An over-centre latch locks the folding arm of a drone, and its adjustable link needs an end piece. It turns through up to about 190 degrees on a fixed 5 mm pin, in a fork whose slot is 10.3 mm wide. The link's M6 rod screws in along the centre line and ends 10.5 mm from the pin's axis. When locked, the latch lever comes down on the fork's ears, 6 mm above that axis, and must not touch our piece. The link is pushed with up to 1.9 kN as it passes centre. It works in rain and is turned by hand for adjustment; 480 a year.

Rain, sliding on a pin and a thread that is reset now and then point to stainless steel, and 303 machines easily. The piece is milled, 10 mm thick, which leaves 0.3 mm of play in the slot.

Its round end has a radius of 5.5 mm, so it stays 0.5 mm below the ears and the lever lands on them. The bore is 5.03 mm, for an easy turn on the pin. 1.9 kN presses on it with 38 MPa.

Behind it a shank 9 mm high reaches 18 mm from the pin. It is tapped M6, 9.5 mm deep, so the rod has 7.5 mm of thread and 2 mm left to screw in further. Round the thread some 62 mm² remain, and the load makes 31 MPa there. Fillets of 5 mm lead from the shank into the eye.

The part in CadQuery (millimetres):

```python
"""Fork eye."""

import cadquery as cq

mill_r = 5  # inside corners
dowel_d = 5
link_w = 10
dowel_run = dowel_d + 0.03
link_eye = 5.5
eye_shank_h = 9
eye_reach = 18
eye_thread = 9.5
rod_ds = (6, 5)
pitch = {3: 0.5, 4: 0.7, 5: 0.8, 6: 1, 8: 1.25, 12: 1.75, 16: 1.5}


def blind_thread(x, d, depth):
    """A tapped hole whose pilot runs three pitches on."""
    end = cq.Workplane("YZ", origin=(x, 0, 0))
    pilot_d = round(d - pitch[d], 1)
    thread = end.circle(d / 2).extrude(-depth)
    pilot = end.circle(pilot_d / 2).extrude(-(depth + 3 * pitch[d]))
    return thread.union(pilot)


d = rod_ds[0]

shank = cq.Workplane("XY").box(
    eye_reach, eye_shank_h, link_w, centered=(False, True, True)
)

eye = (
    cq.Workplane("XY")
    .circle(link_eye)
    .extrude(link_w / 2, both=True)
    .union(shank)
    .edges("|Z and (not >X)")
    .fillet(mill_r)
    .cut(cq.Workplane("XY").circle(dowel_run / 2).extrude(link_w, both=True))
    .cut(blind_thread(eye_reach, d, eye_thread))
)

result = eye
```
